Above a 114 x 78 mm foil heater at up to 115 °C sits the screw mechanism of an instrument lid, and this part keeps the heat from it. A flat steel plate lies 7.5 mm above the heater and comes 3.2 mm nearer under full load. From the heater's centre, four springs of 9 mm outside diameter stand at (±30, ±19). A 12 mm washer and screw head hang 3.2 mm below the steel plate at the centre, and a 2 mm stop pin hangs 1.25 mm below it at (0, 7.8). A sensor of 4 x 12 mm at (14, 28) and a thermal cut-out of 7.5 x 20 mm at (−15, 26) sit on the heated side, with the heater's own lead patch, 10 x 10 mm and 3 mm high, between them at (0, 32). The leads leave over the long edge at y 39. 1,500 instruments are made yearly.

The pad must insulate, stand the heater's temperature and do no harm if it is touched by the moving plate. Self-adhesive silicone foam does all three, and a steel-rule die cuts it in one stroke.

Its outline is the heater's, 114 x 78 mm. Thickness comes from the movement: 7.5 mm less 3.2 mm leaves 4.3 mm, and I use 4 mm. The last 0.3 mm is little, but foam makes a soft stop.

A 20 mm hole in the middle clears the screw head and the stop pin, which reaches 8.8 mm from the centre. Without the hole, the head would meet the foam after 0.3 mm and spoil the spring force. Four 12 mm holes leave 1.5 mm round the springs.

One open notch, 39.6 mm wide, takes sensor, cut-out, lead patch and all the leads together. It costs some insulation there, but the parts can be fitted and wired without threading anything through the foam.

The model, in CadQuery:

```python
"""Insulating pad."""

import cadquery as cq


def both(*spots): return [(s * x, y) for x, y in spots for s in (1, -1)]


MID = 42
STUDS = [(x, MID + y) for x, y in both((30, -19), (30, 19))]
HEATER = (114, 78)
FOAM_T = 4

notch = (
    cq.Workplane("XY", origin=(0, HEATER[1] / 2, 0))
    .box(39.6, 49.6, FOAM_T, centered=(True, True, False))
    .edges("|Z")
    .fillet(3)
)

pad = (
    cq.Workplane("XY")
    .box(*HEATER, FOAM_T, centered=(True, True, False))
    .edges("|Z")
    .fillet(4)
    .faces(">Z")
    .workplane(origin=(0, 0, 0))
    .hole(2 * 10)
    .pushPoints([(x, y - MID) for x, y in STUDS])
    .hole(2 * 6)
    .cut(notch)
)

result = pad
```
